A 20 kg weeding unit hangs from two cross rails, and this is its top plate, 100 a year. From the unit's centre, with x toward the rear, the rails lie at x = ±150 mm, each with M8 screws 100 mm either side. Three M8 pillars below stand on a 115 mm radius; right-hand units have them at 0°, 120° and 240°, left-hand ones 60° further round. On top sits a processor with M5 screws on 160 × 156 mm. Below are a circuit board with M3 spacers on 138 × 88 mm and its cover with M5 screws on 90 × 140 mm. A camera looks down at x = −275 (screws ±22.5 mm across) and two lamps at x = −240, 100 mm either side (screws ±40 mm along x). A 22 mm power socket sits at the rear. The tool pushes up with 50 N, outdoors.

Everything bolts to one level, so a flat plate does the job: 8 mm aluminium 6061, laser cut, drilled, tapped and anodised. The thickness gives the M5 screws of processor and cover up to 8 mm of thread, so they need no nuts where both faces are crowded.

It is 250 mm wide and runs from 175 mm behind the centre to 305 mm in front. That nose carries camera and lamps clear of the arms.

All six pillar holes are cut, and each unit uses three. One plate then serves both hands, with one jig and one spare part. Rail and pillar holes are 9 mm, for M8.

The power socket gets a 22.5 mm hole at x = 112. A 28 mm opening on the other side lets leads from the processor through to the units below.

The model, in build123d:

```python
"""Hanger plate. Camera and lamps look down from its nose; a left and a right module each take three of the six pillar holes."""

import math
from build123d import *

ROOF = 1445
BAY = 570
CORNER = 380
END = BAY + CORNER
SKIN = 2
STRUT_FOOT = 1100
PANEL_HOLE = 22.5  # 22 mm control-station hole, IEC 60947-5-1
LATCH_GRIP = 50
SKIRT_SCREWS = (-400, -200, 0, 200, 400)
CURTAIN_SCREWS = (-750, -450, -150, 150, 450, 750)
TUBE = 40
TUBE_WALL = 3
HALF = TUBE / 2
FRAME_Y = 820
SILL_Z, CARRIER_Z, ROOF_BEAM_Z = 680, 1160, 1400
END_RAIL_X = END - LATCH_GRIP + HALF
OUTRIGGER = END_RAIL_X - HALF - BAY
OUTRIGGER_X = BAY + OUTRIGGER / 2
POST_Z = (ROOF_BEAM_Z + SILL_Z) / 2
BRACE_PIN = 155
WALL_BOLTS = [(FRAME_Y, POST_Z - 180), (FRAME_Y, POST_Z + 180), (620, ROOF_BEAM_Z)]
WALL_HOLE, WALL_WASHER = 11, (6.4, 17, 3)  # they let a housing lie 2.5 off the frame's holes, each way
SILL_SCREWS = (-300, 300)
POST_SCREWS = (-280, -105, 70)
BUMPER_SCREWS = (-400, 0, 400)
CAMERA_SCREWS = (835, 860)
SWITCH_SCREWS = (-11, 11)
BEAM = 80
BEAM_WALL = 3
SLIDE = 70
CLAMPS = (430, 515)
CLAMP_PAD = (140, 60, 20)
PUCK_SEAT = (46, 7)
NUT_PCD = 38
NUT_SCREWS = (-45, 75, 195)
NUT_LUG = 10
LEG_FACE = -95
DRIVE_PCD = 140
DRIVE_DISC = (13, 18)
GEAR_PCD = 146
SWIVEL_PCD = 100
SWIVEL_DISC = (26, 30)
HEAD_D = 95
HEAD_Z = 565
CROWN_Z, CROWN_PCD = 545, 68
ARM_THICK = 12
ARM_FACE = -76
STUB_AXLE = [(20, ARM_FACE - 38, ARM_FACE), (45, ARM_FACE, -52), (32, -52, -38), (24.98, -38, 33)], []
MODULE_X = 60
SHOULDER_Z = 850
BASE_R = 100
PLATFORM_R = 45
ROD_PITCH = 70
STUD_REACH = 14
BAR = ROD_PITCH - 2 * STUD_REACH
ARM_PLATE = 16
ARM_CLAMP = -21
ARM_LUG = 13
SERVO_FACE = 27
BRACKET_THICK = 12
BRACKET_SCREWS = (-14, 14)
BRACKET_DOWELS = (-30, 30)
BRACKET_Y = SERVO_FACE - BRACKET_THICK / 2
DOWEL = 4
BASE_Z, BASE_THICK = 45, 10
HANGER_THICK, HANGER_X, HANGER_Y, HANGER_SCREW_Y = 8, (-305, 175), 125, 100
RAIL_X = 150
RAIL = (40, 80)
RAIL_FOOT = CARRIER_Z - HALF - RAIL[1]
HANGER_Z = RAIL_FOOT - SHOULDER_Z - HANGER_THICK
PILLAR_R = 115
PILLAR = [(20, 0, HANGER_Z - BASE_Z - BASE_THICK)], []
FINGER_THICK = 6
FINGER_WIDTH = 24
FINGER_SCREWS = (-7, -18)
EYE_X, EYE_HOLES, LAMP_X, MODULE_LAMPS, LAMP_HOLES = -275, (-22.5, 22.5), -240, (-100, 100), (-40, 40)
PROCESSOR_SCREWS = (160, 156)
MODULE_SOCKET, CABLE_WAY = (112, 55), (-113, -55)
COVER_SCREWS = (90, 140)
BOARD_HOLES = (138, 88)
TIE_Y = 363
TIE_BAR = (30, 15)


def ring(pcd, count, start=0):
    """Points on a bolt circle."""
    return [(pcd / 2 * math.cos(a), pcd / 2 * math.sin(a)) for a in (math.radians(start + 360 * k / count) for k in range(count))]


def corners(across, along):
    return [(x * across / 2, y * along / 2) for x in (-1, 1) for y in (-1, 1)]


def through_tube(mouth, way, d, head):
    """The screw's head passes the near wall of a frame tube and bears on the far one, so that the tube isn't crushed."""
    return [(mouth, way, head, TUBE_WALL, False), (tuple(m + w * (TUBE - TUBE_WALL) for m, w in zip(mouth, way)), way, d, TUBE_WALL, False)]


UP, DOWN = (0, 0, 1), (0, 0, -1)
NUT_HOLES = [ring(NUT_PCD, 1, a)[0] for a in NUT_SCREWS]
GEAR_HOLES = ring(GEAR_PCD, 4, 45)
RIVET_NUT = {4: (6, 9), 5: (7, 10), 6: (9, 12)}  # thread: diameter, and length as set
RIVET_NUTS = {
    "sill_beam": [((x, s * HALF, 0), (0, -s, 0), 6) for x in SILL_SCREWS for s in (-1, 1)],
    "roof_beam": [((0, 0, HALF), DOWN, 6)] + [((x, HALF, 0), (0, -1, 0), 6) for x in SILL_SCREWS],
    "corner_post": [((STRUT_FOOT - POST_Z, 0, HALF), DOWN, 6)],
    "inner_post": [((x, 0, HALF), DOWN, 6) for x in POST_SCREWS],
    "skirt_rail": [((x, HALF, 0), (0, -1, 0), 5) for x in SKIRT_SCREWS] + [((x, 0, HALF), DOWN, 4) for x in SWITCH_SCREWS],
    "curtain_rail": [((x, HALF, 0), (0, -1, 0), 5) for x in CURTAIN_SCREWS],
    "end_rail": [((x, 0, -HALF), UP, 6) for x in BUMPER_SCREWS],
    "camera_arm": [((x - OUTRIGGER_X, 0, -HALF), UP, 6) for x in CAMERA_SCREWS],
    "knee_brace": [((BRACE_PIN, s * HALF, 0), (0, -s, 0), 6) for s in (-1, 1)],
}
BOLT_HOLES = {
    "roof_beam": [hole for s in (-1, 1) for hole in through_tube((s * WALL_BOLTS[2][0], HALF, 0), (0, -1, 0), WALL_HOLE, WALL_WASHER[1] + 2)],
    "corner_post": [hole for _, z in WALL_BOLTS[:2] for hole in through_tube((z - POST_Z, 0, HALF), DOWN, WALL_HOLE, WALL_WASHER[1] + 2)],
    "carrier_rail": [hole for s in (-1, 1) for hole in through_tube((MODULE_X + s * RAIL_X, 0, HALF), DOWN, 9, 15)],
}
HOLES = {
    **{tube: [(mouth, way, RIVET_NUT[size][0], TUBE_WALL, False) for mouth, way, size in nuts] + BOLT_HOLES.get(tube, []) for tube, nuts in RIVET_NUTS.items()},
    "carrier_rail": BOLT_HOLES["carrier_rail"],
    "axle_beam": [
        *[((s * x, 0, -BEAM / 2), UP, PUCK_SEAT[0], BEAM_WALL, False) for x in CLAMPS for s in (-1, 1)],
        *[((s * x, BEAM / 2, 0), (0, -1, 0), PUCK_SEAT[0], BEAM_WALL, False) for x in CLAMPS for s in (-1, 1)]],
    "clamp_pad": [((x - sum(CLAMPS) / 2, 0, -CLAMP_PAD[2] / 2), UP, 12, CLAMP_PAD[2] - PUCK_SEAT[1], True) for x in CLAMPS],
    "nut_lug": [((x, y, NUT_LUG), DOWN, 5, NUT_LUG, True) for x, y in NUT_HOLES],
    "swivel_slide": [((0, SLIDE / 2, 0), (0, -1, 0), HEAD_D + 0.2, SLIDE, False)],  # the saddle for the head tube
    "stub_axle": [((STUB_AXLE[0][1][0] / 2, 0, ARM_FACE + 5), (-1, 0, 0), 6, STUB_AXLE[0][1][0], False)],  # for a tommy bar, while its nuts are tightened
    "spine_block": [((0, 0, 0), (0, -1, 0), 6.6, ROOF - SKIN - ROOF_BEAM_Z - HALF, False)],
    "tie_bar": [((s * TIE_Y, 0, TIE_BAR[1] / 2), DOWN, 9, TIE_BAR[1], False) for s in (-1, 1)],
    "kingpin": [((x, y, CROWN_Z - HEAD_Z), UP, 10, 18, True) for x, y in ring(CROWN_PCD, 4, 45)],
    "swivel_arm": [((x, y, 0), DOWN, 11, ARM_THICK, False) for x, y in ring(CROWN_PCD, 4, 45)],
    "swivel_hub": [((x, y, SWIVEL_DISC[0]), DOWN, 10, 10, True) for x, y in ring(SWIVEL_PCD, 5, 90)],
    "drive_housing": [((x, y, LEG_FACE), UP, 10, 14, True) for x, y in GEAR_HOLES],
    "drive_hub": [((x, y, DRIVE_DISC[0]), DOWN, 12, 14, True) for x, y in ring(DRIVE_PCD, 5, 90)],
    "servo_bracket": [
        *[((x, BASE_Z, BRACKET_THICK / 2), (0, -1, 0), 6, 15, True) for x in BRACKET_SCREWS],
        *[((x, BASE_Z, BRACKET_THICK / 2), (0, -1, 0), DOWEL, 9, False) for x in BRACKET_DOWELS]],
    "upper_arm": [((ARM_CLAMP, ARM_LUG, ARM_PLATE / 2), (0, -1, 0), 5.5, ARM_LUG, False), ((ARM_CLAMP, -ARM_LUG, ARM_PLATE / 2), (0, 1, 0), 5, ARM_LUG, True)],
    "platform": [(tuple((Rot(Z=a) * Pos(PLATFORM_R, s * BAR / 2)).position), tuple((Rot(Z=a) * Pos(0, -s)).position), 6, 15, True) for a in (0, 120, 240) for s in (-1, 1)],
    "finger": [((FINGER_WIDTH / 2, y, FINGER_THICK / 2), DOWN, 4.5, FINGER_THICK, False) for y in FINGER_SCREWS],
    "pillar": [((0, 0, z), way, 8, 24, True) for z, way in ((0, UP), (PILLAR[0][0][2], DOWN))],
    "elbow_bar": [((0, 0, s * BAR / 2), (0, 0, -s), 6, 15, True) for s in (-1, 1)],
    "base_plate": [(tuple((Rot(Z=a) * Pos(BASE_R + x, BRACKET_Y, BASE_THICK)).position), DOWN, d, BASE_THICK, False) for a in (0, 120, 240) for xs, d in ((BRACKET_SCREWS, 6.6), (BRACKET_DOWELS[:1], DOWEL)) for x in xs],
    "hanger_plate": [((x, y, HANGER_THICK), DOWN, d, HANGER_THICK, tap) for points, d, tap in (
        (corners(*PROCESSOR_SCREWS), 5, True), (corners(*BOARD_HOLES), 3, True), (corners(*COVER_SCREWS), 5, True),
        ([(EYE_X, y) for y in EYE_HOLES] + [(LAMP_X + x, y) for x in LAMP_HOLES for y in MODULE_LAMPS], 5.5, False)) for x, y in points],
}


def facing(point, way):
    """A place at that point, with its z along way."""
    return Location(Plane(origin=tuple(point), z_dir=tuple(way)))


def drill(holes):
    for mouth, way, d, depth, _ in holes:
        with Locations(facing(mouth, way)):
            Cylinder(d / 2, depth, align=(Align.CENTER, Align.CENTER, Align.MIN), mode=Mode.SUBTRACT)


def pierce(plane, points, d, depth=30):
    """Round holes through a sheet that lies in that plane."""
    with Locations(*[plane.location * Pos(x, y) for x, y in points]):
        Cylinder(d / 2, depth, mode=Mode.SUBTRACT)


with BuildPart() as plate:
    with BuildSketch():
        with Locations((sum(HANGER_X) / 2, 0)):
            RectangleRounded(HANGER_X[1] - HANGER_X[0], 2 * HANGER_Y, 8)
    extrude(amount=HANGER_THICK)
    pierce(Plane.XY, corners(2 * RAIL_X, 2 * HANGER_SCREW_Y) + ring(2 * PILLAR_R, 6), 9)
    pierce(Plane.XY, [MODULE_SOCKET], PANEL_HOLE)
    pierce(Plane.XY, [CABLE_WAY], 28)
    drill(HOLES["hanger_plate"])

result = plate.part
```
